The outer beam of a drone's rear arm joins a folding hinge to a motor unit. One piece must serve left and right, where the hinge is turned over; 3,000 a year.

Measure from the hinge's joint face along the arm, in mm. The hinge's barrel has a bore from 6 to 62 that widens outwards from 30.06 to 31, in which the beam is glued, with 3.3 rivet holes at 46: two along the pivot pin's direction, one each way, and one towards the pin. The motor unit clamps on a diameter of 30 from 216 to 262. From below, an M3 screw enters at 228 and a rubber hose sleeve, 10.5 across, at 248.

The pin's top leans 2° away from the pin's side of the arm, yet the motor must stand upright. The rotor's axis is at 308 and pulls up with 117 N at most. Leads and a hose lie coiled inside and need 25 clear. Outdoors, with spray about.

Both neighbours want a round of 30 mm, so this is a plain tube, 256 mm long, from 6 to 262. I choose 6061-T6 with a 1.5 mm wall, sawn, drilled and anodised against the spray. It leaves 27 mm inside for the coiled leads and weighs about 92 g.

The rivet holes are the weak section. There the rotor bends it by 117 × 0.262 = 31 N m; with the holes taken off, the section modulus is about 780 mm³, so 39 MPa, or some 120 MPa at the holes' edges. Yield is 276 MPa. From the hinge's barrel to the rotor the tube bends by about 0.6 mm.

The screw's hole is 3.1 mm and the hose's 11 mm. Both are turned by 2° from the rivets' line, which sets the motor upright. Each is drilled twice, once for either way up, both leaning away from the pivot's side. So one tube fits both arms.

Folding pulls the leads and the hose over the inner end, and a lead that is cut on a sharp sawn edge there can short the supply in flight. So the bore's edge is rounded to 0.5 mm at both ends. Drilling leaves burrs inside, where the leads lie coiled; an abrasive brush run through the bore takes them off. Both are done before anodising.

The model, in CadQuery:

```python
"""Rear arm tube."""

import math

import cadquery as cq

ARM_LENGTH = 398
TUBE_D, TUBE_WALL = 30, 1.5
ARM_TUBE = (96, 352)
POD_PIN_X = -80
PIN_HOLE = 3.1
HINGE_AT = 90
ROLL = 2  # the pins lean, set by the tubes' pin holes, so that a folding front arm clears the rear hinge
RIVET_HOLE = 3.3
ARM_RIVET_X = 46
HOSE_HOLE_X = -60
HOSE_HOLE = 11
BORE_ROUND = 0.5  # at both ends: the leads pass over both edges, the hose over the inner one
UP, DOWN = (0, 0, 1), (0, 0, -1)

RIVET_WAYS = [UP, DOWN, (0, 1, 0)]


def plumb_holes(s, d, sense):
    """(x, direction, diameter) of a hole that points straight up (sense 1) or down when the hinge leans as it should, and of its twin for the other side's arm."""
    return [
        (s - HINGE_AT, (0, sense * math.sin(roll), sense * math.cos(roll)), d)
        for roll in (math.radians(ROLL), math.radians(180 - ROLL))
    ]


def arm_tube_holes():
    """For the rivets, the pod's pin screw and the hose."""
    return ([(ARM_RIVET_X, along, RIVET_HOLE) for along in RIVET_WAYS]
            + plumb_holes(ARM_LENGTH + POD_PIN_X, PIN_HOLE, -1)
            + plumb_holes(ARM_LENGTH + HOSE_HOLE_X, HOSE_HOLE, -1))


start, stop = [s - HINGE_AT for s in ARM_TUBE]
tube = (
    cq.Workplane("YZ", origin=(start, 0, 0))
    .circle(TUBE_D / 2)
    .circle(TUBE_D / 2 - TUBE_WALL)
    .extrude(stop - start)
    .edges(cq.selectors.RadiusNthSelector(0))
    .fillet(BORE_ROUND)
)
for x, along, d in arm_tube_holes():  # deburred inside before anodising
    plane = cq.Plane(origin=(x, 0, 0), xDir=(1, 0, 0), normal=along)
    tube = tube.cut(cq.Workplane(plane).circle(d / 2).extrude(TUBE_D))

result = tube
```
